- Rear cross member of a lifting table that carries a stack of cardboard blanks.
- Datum: the left lift screw's axis. The right one is 1,100 mm away. At each screw an 8 mm steel ear lies on the part's top face and reaches 100 mm inward; the nut's flange below it reaches 28 mm.
- Three belt rails stand on the top face, at 387, 733 and 863 mm. With the heaviest stack they press down with 1,150, 375 and 375 N.
- A 40 mm square arm runs rearward from 695 mm, level with the part. It may carry 100 N, 370 mm behind the part's centre.
- At the table's lowest setting a frame rail lies 50 mm below the part's top face.
- Hand-set height, dry hall, 20 a year.

The part bends under the stack and twists under the rear arm, and there are only 50 mm of height for it. A closed square tube suits both; an open angle or channel would twist.

The left screw carries about 990 N, 37 N of it from the arm, so the moment is greatest under the first rail: 990 N × 387 mm = 383 Nm. A 40 × 40 × 3 mm section, with about 4,760 mm³, sees 80 MPa. It sags by less than 3 mm. The arm's 37 Nm adds only 37,000 / (2 × 37² × 3) = 4.5 MPa of shear.

At 40 mm high it clears the frame rail by 10 mm at the lowest setting, and the arm's faces come level with it.

It starts 34 mm from each screw, 6 mm clear of the nuts' flanges, and so is 1,032 mm long. The ears overlap it by 66 mm for their welds. It is S235, sawn square, without holes.

The part in CadQuery (millimetres):

```python
"""Table rear tube. The origin is the lower front corner of its left end, 34 mm inward of the left lift screw's axis."""

import cadquery as cq

SLIM = 40
WALL = 3
TUBE_INNER_R = 2
MAG_LEFT = 405
MAG_RIGHT = 1505
EAR_REACH = 34


def box_tube(lx, ly, lz, wall=WALL):
    """Cold-formed hollow section (EN 10219), with one corner at the origin."""
    outer = cq.Workplane("XY").box(lx, ly, lz, centered=False).edges("|X").fillet(wall + TUBE_INNER_R)
    inner = (
        cq.Workplane("XY")
        .box(lx, ly - 2 * wall, lz - 2 * wall, centered=False)
        .edges("|X")
        .fillet(TUBE_INNER_R)
        .translate((0, wall, wall))
    )
    return outer.cut(inner)


def make_table_rear_tube():
    return box_tube(MAG_RIGHT - MAG_LEFT - 2 * EAR_REACH, SLIM, SLIM)


result = make_table_rear_tube()
```
